In a walking toy's gearbox, one double gear passes the drive from a 22-tooth pinion (profile shift +0.3) to a 42-tooth wheel (shift −0.3, teeth thinned by 0.12 mm), both of module 0.5. Their axes lie 14.5 and 13.5 mm from this gear's fixed 2 mm steel shaft. Measured along the shaft from the gearbox's middle plane, the driving pinion spans 3.8 to 7.1 mm, the driven wheel 0.7 to 4.1 mm, and the case's boss stands at 7.4 mm. A twin gear turns independently on the same shaft beyond the middle plane, and the twin train's teeth must never be touched. The driven wheel's hub is 7.4 mm across. The gear turns at about 350 rpm, unlubricated, and carries 43.5 N·mm for some seconds when a leg is held. 100,000 are needed a year.

The centre distances fix the teeth: 2 × 14.5 / 0.5 − 22 = 36 for the wheel, and 2 × 13.5 / 0.5 − 42 = 12 for the pinion. Twelve plain teeth would be undercut, so the pinion is shifted by +0.3 and the wheel by −0.3.

Acetal runs dry on steel and on itself at this load, and moulding forms both gears at once. The held leg puts 43.5 / 3 = 14.5 N on a pinion tooth. Over the shared face of 3.1 mm that is 30 to 40 MPa at the root, below acetal's yield.

The pinion runs from 1.0 to 4.8 mm and the wheel from there to 7.3 mm. A plain hub, 4.4 mm across, fills 0.2 to 1.0 mm, so the end play cannot bring the pinion's teeth to the other train. The wheel is 18.7 mm over its tips and passes the driven hub with about 0.5 mm. The bore is 2.1 mm, chamfered at both ends, and bears over the 6.5 mm between the chamfers.

The part in CadQuery (millimetres):

```python
"""Third gear."""

import math
import cadquery as cq

LEAD_IN = 0.3
BOSS_D = 4.4
MODULE, BACKLASH, SHIFT, SHAFT_D = 0.5, 0.12, 0.3, 2
STAGES = [(9, 41), (12, 40), (22, 36), (12, 42)]  # teeth of pinion and wheel, from the motor down
GEAR_END = [16, 7.3, 7.3, 8]  # where each gear meets its boss, from the middle of the gearbox
GEAR_START = 0.2
OUTPUT_FACE = 4.1
PINION_START = 1  # plain hubs keep the teeth of the two trains apart, wherever the end play is taken up


def bore(d, low, high):
    """A hole that is chamfered at both ends."""
    r = d / 2
    return (
        cq.Workplane("XZ")
        .polyline([
            (0, low), (r + LEAD_IN, low), (r, low + LEAD_IN),
            (r, high - LEAD_IN), (r + LEAD_IN, high), (0, high),
        ])
        .close()
        .revolve(360, (0, 0), (0, 1))
    )


def teeth(count, shift, z0):
    """A spur gear's outline, with a tooth on +x: 20 degree involute flanks."""
    pitch = MODULE * count / 2
    base, root, tip = pitch * math.cos(math.radians(20)), pitch + MODULE * (shift - 1.25), pitch + MODULE * (shift + 1)
    middle = (base + tip) / 2

    def involute(r):
        return math.sqrt(max((r / base) ** 2 - 1, 0)) - math.acos(min(base / r, 1))

    half = (MODULE * (math.pi / 2 + 2 * shift * math.tan(math.radians(20))) - (shift < 0) * BACKLASH) / (2 * pitch) + involute(pitch)

    def at(r, way, k):
        angle = 2 * math.pi * k / count + way * (half - involute(r))
        return r * math.cos(angle), r * math.sin(angle)

    outline = cq.Workplane("XY", origin=(0, 0, z0)).moveTo(*at(root, -1, 0))
    for k in range(count):
        if k > 0:
            outline = outline.lineTo(*at(root, -1, k))
        outline = (
            outline.lineTo(*at(base, -1, k))
            .threePointArc(at(middle, -1, k), at(tip, -1, k))
            .lineTo(*at(tip, 1, k))
            .threePointArc(at(middle, 1, k), at(base, 1, k))
            .lineTo(*at(root, 1, k))
        )
    return outline.close()


def wheel(stage, z0, z1):
    return teeth(STAGES[stage][1], -SHIFT, z0).extrude(z1 - z0)


def pinion(stage, z0, z1):
    return teeth(STAGES[stage][0], SHIFT, z0).extrude(z1 - z0)


WHEEL_Z = [(15.7, 18.2), (1.0, 3.8), (4.8, GEAR_END[2]), (0.7, OUTPUT_FACE)]

gear = (
    cq.Workplane("XY", origin=(0, 0, GEAR_START))
    .circle(BOSS_D / 2)
    .extrude(PINION_START - GEAR_START)
    .union(pinion(3, PINION_START, WHEEL_Z[2][0]))
    .union(wheel(2, *WHEEL_Z[2]))
    .cut(bore(SHAFT_D + 0.1, GEAR_START, GEAR_END[2]))
)

result = gear
```
